- Job: hold one end of a crawler's idler axle. The same part should serve both ends; 40 a year.
- Datum: axle axis and the housing's seat on the side plate.
- Bearing: self-aligning 1201, 12 x 32 x 10 mm, its near face 8 mm from the datum. Beyond it comes a lip seal 17 x 32 x 7 mm.
- Side plate: a way 38.1 mm wide and 1 mm deep, in which the housing shifts to tension the belt. M3 screws come through the plate on a 28 mm circle, at 60° steps: six at the end with the disc (below), four at the other, where the two places on the line of shift stay empty.
- At one end of the axle, a disc 20.9 mm in diameter and 2 mm thick turns in the housing's back to shift it. At the other end the back lies over open slots and must keep grit out.
- Radial load: about 660 N, with the wheel standing on one edge.
- The bearing's inner ring must be pressed onto the axle after the housing is in place.
- Grit and damp all round.

Everything here is round, so it is turned from 6061 bar, with the screw holes tapped in a jig. The outside is 38 mm, a sliding fit in the plate's way, and the length is 26 mm.

One bore of 31.98 mm takes bearing and seal from the open end, so both share an axis; the wall round them is 3 mm. At its bottom a 26 mm relief, 1 mm deep, keeps the inner ring free to tilt.

The back stays open through a 17 mm hole. A sleeve passes through it and presses the inner ring home directly, so the balls never carry the pressing force. Over the slots a rubber plug shuts the same hole.

A 21 mm recess, 2.1 mm deep, gives the shifting disc its seat. Cutting it in every housing costs one short cut and saves a second version. Six M3 threads run through the 8 mm base. Over the slots two of them get no screw and would let grit through to the bearing, so M3 x 4 set screws with thread sealant shut them.

CAD program (FreeCAD, mm):

```python
"""Idler housing."""

import math
import FreeCAD as App
import Part
from FreeCAD import Vector

EDGE = 0.5  # lead-in chamfer
B1201 = (12, 32, 10)
WHEEL_SEAL = (17, 32, 7)
SEAT_FIT = 0.02
SEAT_1201 = B1201[1] - SEAT_FIT
HUB_PCD = 28
HOUSING_D = 38
HOUSING_BASE = 8
HOUSING_BORE = 17
RELIEF_D = 26
CAM_D = 21
CAM_T = 2


def polar(r, angle):
    return r * math.cos(math.radians(angle)), r * math.sin(math.radians(angle))


def bolt_circle(d, count):
    return [polar(d / 2, k * 360 / count) for k in range(count)]


def half_section(points):
    outline = [Vector(x, 0, z) for x, z in points]
    return Part.Face(Part.makePolygon(outline + outline[:1]))


def tapped(m, points, depth):
    """Tapped through holes; threads stand at their major diameter."""
    return [Part.makeCylinder(m / 2, depth + 1, Vector(x, y, -0.5)) for x, y in points]


def wheel_seats(base):
    """One bore for seal and bearing, from the housing's mouth down to the relief under the inner ring."""
    seat, top = SEAT_1201 / 2, base + B1201[2] + WHEEL_SEAL[2] + 1
    return [
        (HOUSING_D / 2, top - EDGE),
        (HOUSING_D / 2 - EDGE, top),
        (seat + EDGE, top),
        (seat, top - EDGE),
        (seat, base),
        (RELIEF_D / 2, base),
        (RELIEF_D / 2, base - 1),
    ]


HUB_SCREWS = bolt_circle(HUB_PCD, 6)
HOUSING_HOLES = tapped(3, HUB_SCREWS, HOUSING_BASE)
HOUSING_BODY = [
    (HOUSING_D / 2 - EDGE, 0),
    (HOUSING_D / 2, EDGE),
    *wheel_seats(HOUSING_BASE),
    (HOUSING_BORE / 2, HOUSING_BASE - 1),
]
IDLER_BACK = [
    (HOUSING_BORE / 2, CAM_T + 0.1),
    (CAM_D / 2, CAM_T + 0.1),
    (CAM_D / 2, 0.3),
    (CAM_D / 2 + 0.3, 0),
]

housing = half_section(HOUSING_BODY + IDLER_BACK).revolve(Vector(0, 0, 0), Vector(0, 0, 1), 360)
housing = housing.cut(HOUSING_HOLES)

result = housing
Part.show(result)
```
